On a welding positioner the operator reads the table's tilt at the end of the cradle's pivot. The same part keeps the cradle from sliding out of its bearing.
- It sits on the pivot's flat end, 22.85 mm across, which has a central M8 thread. A 16 mm washer lies under the screw's head.
- The bearing's bronze rim, 35 mm across, lies 0.4 mm behind the seat and must be covered.
- The fixed index line is at the top of the boss behind, from 33 to 37 mm radius, and must stay visible.
- Show 0 degrees with the table level and 90 upright, readable to 5 degrees.
- The zero must be adjustable at assembly.
- Spatter and gloves will touch it; the marks must not rub off.
- 1,500 a year.

The index line starts at 33 mm radius, so the disc ends at 32 mm: 64 mm across, and the line stays in view just outside its edge. It also covers the 35 mm bearing rim and so holds the cradle endwise.

It is laser-cut from 3 mm aluminium and left bare, because it doesn't rust. The marks are engraved 0.3 mm deep, not printed, and last under gloves and a wire brush.

There are 19 marks, one for each 5 degrees from 0 to 90. Their outer ends lie at 30 mm radius, where 5 degrees is 2.6 mm, easy to tell apart. Every third mark is 7 mm long and the others 4 mm, so the eye can count in steps of 15.

A plain 9 mm hole and no key let the fitter turn the disc to zero before tightening the screw.

The part in CadQuery (millimetres):

```python
"""Scale disc."""

import cadquery as cq

CLEAR = {3: 3.4, 4: 4.5, 5: 5.5, 6: 6.6, 8: 9}
DISC_D, DISC_T = 64, 3
TICK_STEP, TICK_OUT, TICK_SHORT, TICK_LONG, TICK_W, TICK_DEEP = 5, 30, 4, 7, 0.2, 0.3


def make_pivot_disc():
    return cq.Workplane("XY").circle(DISC_D / 2).circle(CLEAR[8] / 2).extrude(DISC_T)


TICKS = [(90 - a, TICK_SHORT if a % 15 else TICK_LONG) for a in range(0, 91, TICK_STEP)]

disc = make_pivot_disc()
for angle, length in TICKS:
    tick = (
        cq.Workplane("XY", origin=(0, 0, DISC_T))
        .center(TICK_OUT - length / 2, 0)
        .rect(length, TICK_W)
        .extrude(-TICK_DEEP)
        .rotate((0, 0, 0), (0, 0, 1), angle)
    )
    disc = disc.cut(tick)

result = disc
```
